This upright frame is the stand, handle and apple-and-leaves silhouette of a folding fruit basket, made 2,000 times a year for kitchens, and it must fit a slot 350 x 280 x 25 mm. Measured from the table and the centreline, an 18 mm thick panel swings in it about a level axis 118 mm up: the panel has flats at ±103.5 mm behind 1.5 mm spacers, reaches 85.5 mm above the axis and 89.7 mm below, dents in to 73.8 mm at bottom centre, and takes 10 mm of each 4 x 20 mm pivot screw (8 mm head, 1.5 mm of washers). Opened, the panel rests its floor and 20 N of fruit on the frame about 43 mm up, while a foot 112 mm long and 18 mm wide, its top 24 mm up at the middle and 2 mm at the ends, swivels below on an M4 x 40 countersunk screw and parks within the frame's thickness.

Pine, 18 mm thick like the panel, keeps the folded basket flat and light. The grain runs upright, along the cheeks. The frame is routed from both faces, then counterbored and drilled on edge.

The opening follows the panel with 1.5 mm to spare, so the panel's corners can sweep past. Flats at ±105 mm take the spacers. The counterbores end at 112 mm, which puts 10 mm of each screw into the panel and sinks its head.

The bottom of the opening is the rail that stops the floor, 42.7 mm up. A countersink there hides the foot screw. The arch below is flat for 24 mm at a height of 24 mm, so the foot can turn, then falls to lobes with table flats from 62 to 75 mm out.

The rail is 18.7 mm deep at the middle but only 9.2 mm near 35 mm out. If the foot carried nothing, 10 N x 27 mm / 254 mm³ = 1.1 MPa would act there, across the grain. The outer edges are rounded 2 mm for the hand.

The part in CadQuery (millimetres):

```python
"""Frame, lying flat: x across from the centreline, y up from the table, z through the board from its middle plane."""

from math import cos, radians, sin
import cadquery as cq

BOARD = 18
BACK = -BOARD / 2  # the wooden pieces lie flat about their middle plane
EDGE_R = 2
ARCH_TOP, ARCH_SEAT = 24, 12  # height of the arch and half of its flat
LOBE_IN, LOBE_OUT = 62, 75
LEAF_TIP = (78, 275)
CHEEK = [(LOBE_OUT, 0), (87, 9), (102, 25), (114.5, 47), (121.5, 74), (121.5, 107), (114, 140), (102.5, 161), (87.5, 179.5),
         (73, 193.5), (58.5, 203.5), (45, 209.5), (34.5, 212.5), (29, 215), (27.5, 219), (29.5, 223), (35, 225.5), (41.5, 228),
         (54, 235.5), (67, 248.5), (74.5, 261.5), LEAF_TIP]
CROWN = [LEAF_TIP, (67, 270.5), (57, 268.5), (44, 267.5), (31.5, 266), (21.5, 260.5), (15, 252), (12.5, 245.5), (10, 242), (6, 241),
         (3.5, 242.5), (2.5, 246), (3.5, 251.5), (7.5, 264), (14.5, 277), (23, 288), (26.5, 295), (24, 299), (17, 300.5), (13, 302.5),
         (10, 304.5), (7, 304), (4, 299.5), (-1, 287.5), (-5, 273.5), (-7.5, 258), (-8.5, 248), (-10.5, 243.5), (-14, 242.5),
         (-17.5, 244.5), (-20, 249), (-23, 255.5), (-30, 264.5), (-40.5, 269), (-53, 270.5), (-66, 272), (-LEAF_TIP[0], LEAF_TIP[1])]
OPENING = (87, [(110, 46), (107, 68), (55, 88), (124, 115), (70, 147), (36, 216)])
PIVOT_Z = 118
PIVOT_FLAT, FLAT_BLEND = 105, 15  # x of the flat that the spacer bears on
PIVOT_SEAT, PIVOT_SINK = 112, 10  # the counterbore's floor and diameter
SCREW_HOLE = 4.2
BOLT_L = 40
BOLT_SINK = 10


def apple(curve, inset=0):
    """The wire of an apple curve, less an even inset. A hollow arc closes each half at the dent."""
    top, arcs = curve
    x, y, heading = 0, top - inset, 0
    right = [(x, y)]  # the start, then the middle and end of each arc
    for radius, end in arcs:
        r = radius - inset
        cx, cy = x - r * sin(radians(heading)), y - r * cos(radians(heading))
        for angle in ((heading + end) / 2, end):
            x, y = cx + r * sin(radians(angle)), cy + r * cos(radians(angle))
            right.append((x, y))
        heading = end
    left = [(-px, py) for px, py in reversed(right)]

    shape = cq.Workplane("XY").moveTo(*right[0])
    for middle, end in zip(right[1::2], right[2::2]):
        shape = shape.threePointArc(middle, end)
    shape = shape.tangentArcPoint(left[0], relative=False)
    for middle, end in zip(left[1::2], left[2::2]):
        shape = shape.threePointArc(middle, end)
    return shape.close().val()


def opening(inset=0):
    """The frame's opening, less an inset, with a flat square to the axis at each pivot."""
    return (
        cq.Sketch()
        .face(apple(OPENING, inset))
        .rect(2 * (PIVOT_FLAT - inset), 2 * PIVOT_Z, mode="i")
        .vertices("<X or >X")
        .fillet(FLAT_BLEND - inset)
        .reset()
    )


def frame_outline():
    side = [
        cq.Edge.makeTangentArc(cq.Vector(ARCH_SEAT, ARCH_TOP), cq.Vector(1, 0), cq.Vector(LOBE_IN, 0)),
        cq.Edge.makeLine(cq.Vector(LOBE_IN, 0), cq.Vector(LOBE_OUT, 0)),
        cq.Edge.makeSpline([cq.Vector(*p) for p in CHEEK]),
    ]
    crown = cq.Edge.makeSpline([cq.Vector(*p) for p in CROWN])
    arch = cq.Edge.makeLine(cq.Vector(-ARCH_SEAT, ARCH_TOP), cq.Vector(ARCH_SEAT, ARCH_TOP))
    other_side = [edge.mirror("YZ") for edge in reversed(side)]
    return cq.Sketch().face(cq.Wire.assembleEdges(side + [crown] + other_side + [arch]))


def rail_top():
    dent = opening().edges(cq.selectors.NearestToPointSelector((0, -PIVOT_Z, 0))).val()
    return PIVOT_Z + dent.positionAt(0.5).y


frame = (
    cq.Workplane("XY", origin=(0, 0, BACK))
    .placeSketch(frame_outline())
    .extrude(BOARD)
    .faces("|Z")
    .edges()
    .fillet(EDGE_R)
)
frame = frame.cut(
    cq.Workplane("XY", origin=(0, PIVOT_Z, BACK)).placeSketch(opening()).extrude(BOARD)
)
for plane, side in (("YZ", 1), ("ZY", -1)):
    frame = frame.copyWorkplane(
        cq.Workplane(plane, origin=(side * (PIVOT_SEAT + BOARD), PIVOT_Z, 0))
    ).cboreHole(SCREW_HOLE, PIVOT_SINK, BOARD, 2 * BOARD)
frame = frame.copyWorkplane(
    cq.Workplane("ZX", origin=(0, rail_top(), 0))
).cskHole(SCREW_HOLE, BOLT_SINK, 90, BOLT_L)

result = frame
```
